Two floats on the deck of a small underwater vehicle hold it up and keep it upright. One shape must serve front and rear, turned end for end. 200 a year, yellow, for 100 m depth in fresh and sea water.

Lengths are from the float's outer end, widths from its centre line, heights from its underside.

- Net lift: at least 1.1 kg each in fresh water.
- Fixing from below: four M4 screws, at 13 mm (46 mm either side) and at 84 mm (16 mm either side), into bonded metal inserts 10 mm across and 20 mm long.
- An upright thruster duct, 98 mm across, stands between the floats. Its axis is at 219 mm for the front float and 234 mm for the rear one.
- At the rear float a bracket, 40 mm wide and 57 mm high, also stands there, with its nearest face at 181 mm.
- Room: 130 mm wide, 100 mm high.

Lift at depth calls for rigid closed-cell foam. I take polyurethane of 0.2 g/cm³, a grade for 100 m. It is foamed in colour in a two-plate mould, which gives it a closed skin that a block cut to shape wouldn't have.

The body is 198 × 120 × 82 mm. After its hollow and rounding it holds about 1.63 litres, so it lifts 1.63 × (1 − 0.2) = 1.3 kg.

The inner end is hollowed to a 53 mm radius about the 219 mm point. That clears the front duct by 4 mm. Turned round at the rear, the same hollow clears the bracket's corners by 10 mm, so one mould does both ends. The mould parts at the underside. The sides lean in by 2° and the hollow widens upward by the same angle, so the float draws straight out. The outer top edges are rounded to 15 mm and the hollow's edges to 5 mm, which leaves no sharp foam corners to chip. The four insert holes are 10.2 mm, for a thin layer of adhesive.

The model, in CadQuery:

```python
"""Float. Rigid closed-cell polyurethane foam; y runs from the round end to the hollow one."""

import math
import cadquery as cq

FLOAT_L, FLOAT_W, FLOAT_H, FLOAT_CORNER, FLOAT_EDGE, FLOAT_DRAFT = 198, 120, 82, 19, 15, 2
HOLLOW_R, HOLLOW_AT, HOLLOW_EDGE = 53, 219, 5  # the hollow round the vertical duct
FLOAT_CORNERS, FLOAT_MIDDLE = [(s * 46, 13) for s in (-1, 1)], [(s * 16, 84) for s in (-1, 1)]
FLOAT_SCREWS = FLOAT_CORNERS + FLOAT_MIDDLE
FLOAT_INSERT = (10, 20)

outline = cq.Sketch().rect(FLOAT_W, FLOAT_L).vertices().fillet(FLOAT_CORNER)
foam = (
    cq.Workplane("XY", origin=(0, FLOAT_L / 2, 0))
    .placeSketch(outline)
    .extrude(FLOAT_H, taper=FLOAT_DRAFT)
    .faces(">Z")
    .edges()
    .fillet(FLOAT_EDGE)
)

hollow = cq.Solid.makeCone(
    HOLLOW_R, HOLLOW_R + FLOAT_H * math.tan(math.radians(FLOAT_DRAFT)), FLOAT_H
).moved(cq.Location((0, HOLLOW_AT, 0), (0, 0, 90)))
foam = (
    foam.cut(cq.Workplane(obj=hollow))
    .faces("%CONE")
    .sort(lambda f: f.Area())[-1]
    .edges()
    .filter(lambda e: e.Center().z > 1)
    .fillet(HOLLOW_EDGE)
)

inserts = (
    cq.Workplane("XY")
    .pushPoints(FLOAT_SCREWS)
    .circle((FLOAT_INSERT[0] + 0.2) / 2)
    .extrude(FLOAT_INSERT[1])
)

result = foam.cut(inserts)
```
